Design the front bottom member of the load station's frame. It fits between two corner posts 2,360 mm apart, in a space 40 mm deep and 50 mm high, as on the frame's other three sides. The datum is its left end and underside.

Levelling feet carry it 28 mm from each end; they screw into 70 mm plates, 16 mm thick, that are welded to its rear face with their undersides 25 mm up. Three 40 mm uprights stand on it, centred at 225, 1,180 and 2,135 mm. The floor sheet joins its rear face, and a 22 kg transformer stands on that sheet at mid-length.

Two air intake covers hook into the front face and come off often for cleaning. Their tabs, 6 mm wide and 1.5 mm thick, enter at 302.5, 1,102.5, 1,257.5 and 2,057.5 mm, with their undersides 30 mm up, and reach 9.5 mm in. Two small panels have M4 screws at 6, 202, 2,158 and 2,354 mm, 40 mm up.

One per machine, 20 a year.

The sill is a straight beam with light fixings in one face, so it is sawn from 40 x 50 mm S235 box tube, drilled, and enamelled with the welded frame.

If it carried the transformer alone between the feet, the moment would be 216 N x 2,304 mm / 4 = 124 N·m. With a 3 mm wall the section modulus is about 6,650 mm³, so the stress is about 19 N/mm². The wall also gives the panels' M4 threads just over four turns, so no nuts are needed inside a closed tube.

Each cover tab drops into a plain 8 mm drilled hole. The tab's underside lies 2.5 mm below the hole's centre, where the hole is 6.2 mm wide. A 6 mm tab is thus located sideways as well as carried, and the cover lifts off without tools at its lower edge.

All holes go through the front wall only, so the rear face stays whole for the floor's weld.

The part in CadQuery (millimetres):

```python
"""Station sill."""

import cadquery as cq

BOX, RAIL_H, BOX_WALL = 40, 50, 3  # frame tube
FOOT_H = 6
STATION_L = 2440
MIDDLE, STATION_SPAN = STATION_L / 2, STATION_L - 2 * BOX
BAY = 915  # between the uprights
BAY_PITCH = BAY + BOX
COVER_XS = [MIDDLE - BAY_PITCH / 2, MIDDLE + BAY_PITCH / 2]
COVER_H = 382
COVER_Z = 230
COVER_SCREW = 184
COVER_TAB_X = 400
COVER_TAB_HOLE = 8
SMALL_PANEL_SCREW = 98
SERVICE_X, DRIVE_PANEL_X = 144, STATION_L - 144


def both(half):
    return (-half, half)


SMALL_PANEL_SCREW_XS = [x + s for x in (SERVICE_X, DRIVE_PANEL_X) for s in both(SMALL_PANEL_SCREW)]
LOW_SCREW_UP = COVER_Z - COVER_SCREW - FOOT_H


def box_tube(length, w, h, wall=BOX_WALL):
    outer = cq.Workplane("XY").box(length, w, h, centered=False).edges("|X").fillet(1.5 * wall)
    bore = (
        cq.Workplane("XY")
        .box(length, w - 2 * wall, h - 2 * wall, centered=False)
        .edges("|X")
        .fillet(0.5 * wall)
        .translate((0, wall, wall))
    )
    return outer.cut(bore)


def holes(d, spots):
    return cq.Workplane("XZ").pushPoints(spots).circle(d / 2).extrude(-BOX_WALL)


def tab_seats(middles):
    return holes(COVER_TAB_HOLE, [(m + x, COVER_Z - COVER_H / 2 - FOOT_H - 0.5) for m in middles for x in both(COVER_TAB_X)])


sill = (
    box_tube(STATION_SPAN, BOX, RAIL_H)
    .cut(holes(4, [(x - BOX, LOW_SCREW_UP) for x in SMALL_PANEL_SCREW_XS]))
    .cut(tab_seats([x - BOX for x in COVER_XS]))
)

result = sill
```
